- Where it works: inside the middle segment of a prosthetic finger, where it makes the fingertip bend along with the joint behind it.
- It joins two parallel pins of 2.02 mm, 26.0 mm apart. The pins are fixed in this part and turn in the neighbours.
- The slots it runs in are 2.9 mm wide.
- A spring coil of 3.6 mm radius lies 5.4 mm from the rear pin, centre to centre. With the finger fully bent, the pin-to-pin line passes 4.4 mm from the coil's centre, about 3 mm along from the rear pin.
- Tension: up to 2.0 kN.
- Wet, soapy and unlubricated, for 250,000 grips.
- 1,500 pieces a year.

The spring coil decides the shape. A straight bar 2.4 mm deep would come within 4.4 − 1.2 = 3.2 mm of the coil's centre and cut into its 3.6 mm radius. So the bar has a shallow knee, 0.6 mm off the pin line and 3.6 mm from the rear pin, rounded to R10.

The knee adds bending. The pull gives 2.04 kN / (2.4 × 2.66) = 320 MPa, and its offset of about 0.58 mm some 460 MPa more. Hard 301 spring sheet yields at about 1,000 MPa and carries the sum of 780 MPa.

The outline is laser-cut from 2.66 mm sheet, so the knee costs nothing. The eyes have a radius of only 1.7 mm, which keeps the rear one off the coil, and see about 550 MPa from the pull. They are reamed to 2 mm for a press fit, and the link is PTFE-coated.

The press loads the eyes more than the pull does. Pins 0.02 mm oversize stretch them by nearly 1%, and this steel yields at about 0.5%, so the eyes give a little as the pins go in. Their two walls can still carry 2 × 0.7 × 2.66 mm² × 1,000 MPa = 3.7 kN, against 2.04 kN. A trial pressing must show that they don't crack and that they hold the pins fast.

The part in CadQuery (millimetres):

```python
"""Tip link."""

import math
import cadquery as cq

MIDDLE = 26  # middle joint to end joint
LINK_T = 2.66
TIP_PIN, TIP_EYE, TIP_BAR = 2, 1.7, 2.4
PIN_LEAD = 0.2
DISTAL_EAR = (4.4, -6.5)
CRANK_R = 5.4
CRANK_ANGLE = 5
TIP_LINK_KNEE, KNEE_R = (3.6, 0.6), 10  # keeps the tip link off the return spring


def polar(r, angle, about=(0, 0)):
    return about[0] + r * math.cos(math.radians(angle)), about[1] + r * math.sin(math.radians(angle))


CRANK = polar(CRANK_R, CRANK_ANGLE)
TIP_LINK = math.dist(CRANK, (MIDDLE + DISTAL_EAR[0], DISTAL_EAR[1]))


def link_bar(length, bar, knee):
    """The bar between the eye centres, bent at the knee."""
    rise = math.degrees(math.atan2(knee[1], knee[0]))
    fall = math.degrees(math.atan2(-knee[1], length - knee[0]))
    half = bar / 2
    miter = half / math.cos(math.radians((rise - fall) / 2))
    across = (rise + fall) / 2 + 90
    upper, lower = polar(miter, across, knee), polar(-miter, across, knee)
    end = (length, 0)
    return (
        cq.Workplane("XY", origin=(0, 0, -LINK_T / 2))
        .polyline([
            polar(half, rise + 90),
            upper,
            polar(half, fall + 90, end),
            polar(-half, fall + 90, end),
            lower,
            polar(-half, rise + 90),
        ])
        .close()
        .extrude(LINK_T)
        .edges("|Z").edges(cq.selectors.NearestToPointSelector((*upper, 0)))
        .fillet(KNEE_R + half)
        .edges("|Z").edges(cq.selectors.NearestToPointSelector((*lower, 0)))
        .fillet(KNEE_R - half)
    )


ENDS = [(0, 0), (TIP_LINK, 0)]

eyes = (
    cq.Workplane("XY", origin=(0, 0, -LINK_T / 2))
    .pushPoints(ENDS)
    .circle(TIP_EYE)
    .extrude(LINK_T)
)

# the corners where the bar runs into the eyes
body = (
    link_bar(TIP_LINK, TIP_BAR, TIP_LINK_KNEE)
    .union(eyes)
    .edges("|Z")
    .filter(lambda e: TIP_LINK / 2 - TIP_EYE < abs(e.Center().x - TIP_LINK / 2) < TIP_LINK / 2)
    .fillet(1.5)
)

# pin holes, with a lead-in on the side from which the pin comes
result = (
    body.faces(">Z")
    .workplane(origin=(0, 0, 0))
    .pushPoints(ENDS)
    .cskHole(TIP_PIN, TIP_PIN + 2 * PIN_LEAD, 90)
)
```
